- At each top corner of a toy car's windscreen, a cross axle from the middle has to end in line with two blocks that are pinned together. One part does both jobs.
- Datum: the joint face just inside the first block; outward is positive.
- Axle: 4.75 mm across, arms 1.85 mm thick. It comes from the inside and ends between −0.1 and −0.5 mm. It must not turn or slip out by itself.
- Blocks: two in a row, from 0.1 to 7.9 and from 8.1 to 15.9 mm, each with a 4.9 mm hole counterbored 6.2 × 0.8 mm at both ends. The outer one has to be locked on.
- Inward, the next block on the axle begins at −8.1 mm. Above the axle its bar reaches further out, to −0.3 mm, with its underside 4.3 mm over the axle's centre.
- A child may press on the middle of the axle, 12 mm away, with 30 N; two of these parts share it.
- Built by hand, 100,000 a year.

One end must grip an axle and the other must snap, so the part is a bush with a pin grown from its face, in acetal for the spring.

The bush is 7.8 mm long and fits before the next block. It is 7.4 mm across, so it passes 0.6 mm under that block's bar. Its cross hole, 4.7 mm, is 0.05 mm tight on the axle, and slits in the fluted waist let it give. A 0.75 mm floor closes the hole at the pin.

The pin is 15.95 mm long. A slotted end with a 0.3 mm lip springs open in the outer block's last counterbore. The inner block has no lip to hold it, so two friction ribs run through it, and a window from 1.8 to 8 mm lets them spring.

With the axle held at both ends, 30 N gives 30 × 24 / 8 = 90 N mm. The slotted section has about 5.5 mm³, so it sees 16 MPa.

In the injection mould the halves form waist and slots. One side core makes the bore, another the cross hole.

CAD program (CadQuery, mm):

```python
"""Bush pin. A bush behind the origin, and a pin two cells long in front of it."""

from math import radians, tan
import cadquery as cq

PITCH = 8
BEAM_W = 7.4
BEAM_T = 7.8
CROSS_D = 4.7  # cross hole over its arms
CROSS_ARM = 1.8
END_PLAY = 0.1  # a block ends this far inside its cell of the grid
FINE_DRAFT = 0.6  # on the core that makes the pin's bore
PIN_D = 4.8
PIN_BORE = 3.1
PIN_COLLAR_D = 5.9
PIN_COLLAR_H = 0.75  # outward from the joint face
PIN_LIP = (0.3, 0.3, 0.6)  # height, ramp out, ramp in: a push of 10 to 25 N seats a pin, a pull of 20 to 45 N frees it
PIN_SLOT_W = 1.5
PIN_SLOT_L = 6.4
PIN_WINDOW = (1.8, 8)  # it lets the ribs in the inner block spring
PIN_RIB_D = 4.94  # over the two friction ribs
PIN_RIB_W = 0.6
ARM_W = 4.0  # the fluted outside follows the cross hole
WAIST_D = 6.6
FLANGE_T = 1.1
SLIT = (3.6, 0.8)
PRESS = 0.04


def cross(span=CROSS_D, arm=CROSS_ARM):
    """Section of a cross axle or cross hole."""
    return cq.Sketch().rect(span + 1, arm).rect(arm, span + 1).clean().circle(span / 2, mode="i")


def pin_tip(cells):
    return cells * PITCH - END_PLAY / 2


def barb(crest):
    """Ramps in and out. They stand proud only across the slot, so that closing the slot draws them in."""
    height, ramp_out, ramp_in = PIN_LIP
    foot = PIN_D / 2 - height - PRESS / 2
    return (
        cq.Workplane("XY")
        .polyline([(crest - ramp_out, 0), (crest + ramp_in, 0), (crest + ramp_in, foot), (crest, PIN_D / 2), (crest - ramp_out, foot)])
        .close()
        .revolve(360, (0, 0, 0), (1, 0, 0))
    )


def pin_slot(start, end):
    return cq.Workplane("XY").center((start + end) / 2, 0).slot2D(end - start, PIN_SLOT_W).extrude(PIN_D, both=True)


def pin_bore(cells, mouth=PIN_BORE):
    tip = pin_tip(cells)
    return (
        cq.Workplane("XY")
        .polyline([(0, 0), (tip, 0), (tip, mouth / 2), (0, mouth / 2 - tip * tan(radians(FINE_DRAFT)))])
        .close()
        .revolve(360, (0, 0, 0), (1, 0, 0))
    )


def pin_end(cells, slot=PIN_SLOT_L, mouth=PIN_BORE):
    """The pin from the joint face along +x: a collar, friction ribs, a lip, and a slot that lets it spring."""
    tip = pin_tip(cells)
    crest = tip - PIN_LIP[2]
    ribs = cq.Sketch().circle(PIN_RIB_D / 2).rect(PIN_COLLAR_D, PIN_RIB_W, mode="i")
    end = (
        cq.Workplane("YZ")
        .circle(PIN_D / 2)
        .extrude(tip)
        .union(cq.Workplane("YZ").circle(PIN_COLLAR_D / 2).extrude(PIN_COLLAR_H))
        .union(cq.Workplane("YZ").placeSketch(ribs).extrude(crest))
    )
    for side in (1, -1):
        end = end.union(barb(crest).translate((0, side * PIN_LIP[0], 0)))
    if cells > 1:
        end = end.cut(pin_slot(*PIN_WINDOW))
    return end.cut(pin_bore(cells, mouth)).cut(pin_slot(tip - slot, tip + PITCH))


def waist():
    """The fluted middle of a bush, along x about the origin."""
    return (
        cq.Workplane("YZ")
        .placeSketch(cross(WAIST_D, ARM_W))
        .extrude(BEAM_T / 2 - FLANGE_T, both=True)
        .cut(cq.Workplane("XY").box(*SLIT, BEAM_W))
    )


def flange(start):
    """One of a bush's two end flanges."""
    return cq.Workplane("YZ").workplane(offset=start).circle(BEAM_W / 2).extrude(FLANGE_T)


def make_bush():
    return (
        waist()
        .union(flange(BEAM_T / 2 - FLANGE_T))
        .union(flange(-BEAM_T / 2))
        .cut(cq.Workplane("YZ").placeSketch(cross()).extrude(BEAM_T, both=True))
    )


result = (
    make_bush()
    .translate((-BEAM_T / 2, 0, 0))
    .union(pin_end(2))
    .union(cq.Workplane("YZ").circle(PIN_COLLAR_D / 2).extrude(PIN_COLLAR_H))
)
```
